- Carries the micro servo that swings a slapping arm on a desk robot, on the outside of a 6 mm plywood wall.
- Datum: the wall's outer face and the middle of the servo's case.
- Servo: case 22.8 mm high and 12.2 wide, with a lead at one end. Its flange has two screw holes 28 mm apart in height, for 2.2 mm thread-forming screws 9.5 long, and is 2.5 thick. The flange's underside must sit 7.5 mm off the wall.
- Wall: a window 29 mm high and 14 wide for the case, and four M3 threads at 17 mm above and below the middle and 11.5 to each side.
- A cover lies 8 mm off the wall, so nothing but the servo may stand higher.
- Stall torque 0.18 N·m, with repeated jerks.
- Servo and holder should come off together from outside.
- Two a year.

The stalled servo loads the four M3 screws with only 180 / (4 x 20.5) = 2.2 N each, so printed PLA is strong enough. Access and thickness shape the part.

It is a plate of 46 x 34 mm, 7.5 thick, which puts the flange at its height with no packing. The opening for the case is 23.4 mm and runs out through one side. The servo slides in sideways with its lead attached, where a closed window would mean threading the lead and its plug through. Small chamfers at the mouth guide it.

The M3 heads sit in counterbores 3 mm deep, so a 2.4 mm pan head stays below the face and clear of the cover. The flange screws go 7 mm into through pilots of 1.8 mm. I print the plate with the flange's seat on top and six perimeters, which put solid plastic round every screw.

The model, in build123d:

```python
"""Servo holder. The servo slides in from the side, lead and all, and the two come off the wall together; z runs outward, x down."""

from build123d import *

WIDTH = 267
FOAM = 5
INNER = WIDTH / 2 - FOAM
HOOD_PLAY = 0.5  # from the flange's seat to the cover
PLY = 6
CHEEK_X = 114.5  # the wall's inner face, from the robot's middle
CLEAR_3 = 3.4
SINK_3 = 6.2
HEAD_DEEP = 3
PILOT = {1.7: 1.4, 2.2: 1.8, 2.9: 2.3}  # by the size of the thread-forming screw
LEAD_IN = 0.4
SEAT_X = INNER - HOOD_PLAY  # of the servo's flange
SERVO_L = 22.8
SERVO_W = 12.2
FLANGE_PITCH = 28
HOLDER_W, HOLDER_L, HOLDER_T, SERVO_PLAY = 34, 46, SEAT_X - CHEEK_X - PLY, 0.6
HOLDER_SCREWS = [(x, y) for x in (-17, 17) for y in (-11.5, 11.5)]
PLATE_R = 3
SIDES = (-1, 1)


def pilot_hole(screw, depth=None):
    """For a thread-forming screw, with a lead-in."""
    CounterSinkHole(PILOT[screw] / 2, PILOT[screw] / 2 + 0.3, depth, 90)


with BuildPart() as holder:
    with BuildSketch() as outline:
        RectangleRounded(HOLDER_L, HOLDER_W, PLATE_R)
        with Locations((0, -(SERVO_W + SERVO_PLAY) / 2)):
            Rectangle(SERVO_L + SERVO_PLAY, HOLDER_W, align=(Align.CENTER, Align.MIN), mode=Mode.SUBTRACT)
        chamfer(outline.vertices().group_by(Axis.Y)[-1].sort_by(Axis.X)[1:3], 2 * LEAD_IN)
    extrude(amount=HOLDER_T)
    with Locations([(way * FLANGE_PITCH / 2, 0, HOLDER_T) for way in SIDES]):
        pilot_hole(2.2)
    with Locations([(x, y, HOLDER_T) for x, y in HOLDER_SCREWS]):
        CounterBoreHole(CLEAR_3 / 2, SINK_3 / 2, HEAD_DEEP)

result = holder.part
```
